A shelf holds the control electronics of a driverless truck, about 3 kg in all, between a steel bulkhead and a stack of ballast 225 mm behind it. The bulkhead has M6 threads at y ±120 and ±370 from the midline, all at one height. The side walls are at y ±430. All units are centred 111 mm from the bulkhead. Their y positions and screw patterns, lengthways first, are: computer −60, 185 × 110, M5; safety controller −200, 122 × 74, M4; switch 70, 112 × 54, M4; converter 320, 142 × 74, M4; inertial sensor −330, 62 × 24, M4; circuit board 190, 120 × 80, M3. The computer's base is 200 mm long. Units are changed from above, with no access below. The truck jolts over floor joints. 150 a year.

With no reach from below, every thread must stay in the shelf. I bend it from DC01 sheet 3.04 mm thick, which takes self-clinching nuts for the M4 and M5 screws and direct M3 threads for the board's spacers.

The shelf is 790 mm long and 223 mm deep, which leaves 2 mm to the ballast. Between the bends 209 mm stays flat, enough for the computer's 200 mm base.

A flange 36 mm high turns up against the bulkhead, so its four screws are driven from the open side. The far edge turns up 18 mm as a stiffener. With its own 5 kg the shelf carries about 79 N, and as a plain cantilever it would sag 0.3 mm. It needs no brackets. Laser cutting places all the holes in one pass before bending.

CAD program (build123d, mm):

```python
"""Control rack, in the truck's coordinates: x runs from the bumper towards the ballast, y from the midline (the near side is -y), z up from the ground.
The bulkhead's face is at x = 544.7 and the shelf's underside at z = 945."""

import math
from build123d import *

T3 = 3.04
T13 = 12.7
CLEAR = {3: 3.4, 4: 4.5, 5: 5.5, 6: 6.6, 8: 9, 10: 11, 12: 13.5, 16: 17.5, 20: 22}  # ISO 273, medium
CLINCH_HOLE = {4: 5.4, 5: 6.4, 6: 8.7}  # for self-clinching nuts
BULKHEAD_X = 532
SLAB_X = (770, 926, 962)
RACK_Z = 945
RACK_SCREW_Y = (-370, -120, 120, 370)
UNITS = {"Motor controller": (200, 140, 70, 6), "Steering driver": (140, 90, 45, 5), "Contactor": (70, 60, 65, 5), "Main fuse": (100, 40, 40, 5), "Fuse block": (100, 50, 40, 5),
         "Charge contactor": (70, 60, 65, 5), "Sense fuse": (50, 40, 35, 5), "Key relay": (50, 40, 35, 5),
         "Charge fuse": (100, 40, 40, 5), "Navigation computer": (170, 130, 55, 5), "Safety controller": (110, 90, 70, 4), "Network switch": (100, 70, 30, 4),
         "Converter": (130, 90, 40, 4), "Inertial sensor": (50, 40, 22, 4), "Carriage junction": (90, 70, 40, 5), "Pallet camera": (40, 100, 60, 5)}
ON_RACK = {"Navigation computer": [(656, -60)], "Safety controller": [(656, -200)], "Network switch": [(656, 70)], "Converter": [(656, 320)], "Inertial sensor": [(656, -330)]}
BOARD_AT = (656, 190)
BOARD_SCREWS = ((-60, 60), (-40, 40))
X, Y, Z = Vector(1, 0, 0), Vector(0, 1, 0), Vector(0, 0, 1)
CUT = Mode.SUBTRACT


def sin(angle):
    return math.sin(math.radians(angle))


def tan(angle):
    return math.tan(math.radians(angle))


def flank(y):
    """Sketch plane seen from the near side: (x, z), thickness toward -y."""
    return Plane((0, y, 0), X, -Y)


def at(point, axis=Z, x_dir=None):
    """The place of a piece whose own z lies along axis."""
    axis = Vector(axis).normalized()
    if x_dir is None:
        x_dir = Y - axis * axis.Y if abs(axis.X) > 0.7 else X - axis * axis.X
    return Location(Plane(Vector(point), x_dir, axis))


def path(points, closed=True):
    """Lines through corners (u, v) or (u, v, radius), joined by tangent arcs."""
    spots = [Vector(p[0], p[1]) for p in points]
    stops, edges = [], []
    for k, here in enumerate(spots):
        radius = points[k][2] if len(points[k]) > 2 else 0
        if not radius:
            stops.append((here, None, here))
            continue
        back, on = (spots[k - 1] - here).normalized(), (spots[(k + 1) % len(spots)] - here).normalized()
        half = back.get_angle(on) / 2
        crown = here + (back + on).normalized() * (radius / sin(half) - radius)
        stops.append((here + back * (radius / tan(half)), crown, here + on * (radius / tan(half))))
    for k, (start, crown, end) in enumerate(stops):
        if crown is not None:
            edges.append(Edge.make_three_point_arc(start, crown, end))
        following = stops[(k + 1) % len(stops)][0]
        if (closed or k + 1 < len(stops)) and (following - end).length > 1e-4:
            edges.append(Edge.make_line(end, following))
    return edges


def outline(points):
    return Face(Wire(path(points)))


def beside(points, gap, closed=False):
    """The corners of a parallel line, gap to the left."""
    spots, out = [Vector(p[0], p[1]) for p in points], []
    for k, here in enumerate(spots):
        come = (here - spots[k - 1]).normalized() if closed or k else None
        go = (spots[(k + 1) % len(spots)] - here).normalized() if closed or k + 1 < len(spots) else come
        come = go if come is None else come
        left = (Z.cross(come) + Z.cross(go)).normalized()
        spot = here + left * (gap / left.dot(Z.cross(go)))
        radius = points[k][2] if len(points[k]) > 2 else 0
        out.append((spot.X, spot.Y, radius and radius - math.copysign(1, come.cross(go).Z) * gap))
    return out


def band(points, thickness):
    """The section of a bent strip: points give one face, the metal lies to their left."""
    return [*points, *reversed(beside(points, thickness))]


def plate(plane, points, thickness, mode=Mode.ADD):
    extrude(plane * outline(points), thickness, dir=plane.z_dir, mode=mode)


def bosses(points, axis, d, length, mode=Mode.ADD):
    with Locations(*[at(p, axis) for p in points]):
        Cylinder(d / 2, length, align=(Align.CENTER, Align.CENTER, Align.MIN), mode=mode)


def holes(points, axis, d, depth):
    bosses(points, axis, d, depth, CUT)


def grid(us, vs):
    return [(u, v) for u in us for v in vs]


def ears(name):
    """Where a unit's screws are, about its middle."""
    length, width, _, thread = UNITS[name]
    return grid((-length / 2 - 1.5 * thread, length / 2 + 1.5 * thread), (2 * thread - width / 2, width / 2 - 2 * thread))


def rack_screws():
    return [(UNITS[name][3], (x + u, y + v)) for name, spots in ON_RACK.items() for x, y in spots for u, v in ears(name)]


BOARD_SPOTS = [(BOARD_AT[0] + u, BOARD_AT[1] + v) for u, v in grid(*BOARD_SCREWS)]

x, bend = BULKHEAD_X + T13, 2 * T3 + 1
with BuildPart() as rack:
    plate(flank(395), band([(x, RACK_Z + 36), (x, RACK_Z, bend), (SLAB_X[0] - 2, RACK_Z, bend), (SLAB_X[0] - 2, RACK_Z + 18)], T3), 790)
    holes([(x, y, RACK_Z + 22) for y in RACK_SCREW_Y], X, CLEAR[6], T3)
    for d in (4, 5):
        holes([(*p, RACK_Z) for k, p in rack_screws() if k == d], Z, CLINCH_HOLE[d], T3)
    holes([(*p, RACK_Z) for p in BOARD_SPOTS], Z, 3, T3)

result = rack.part
```
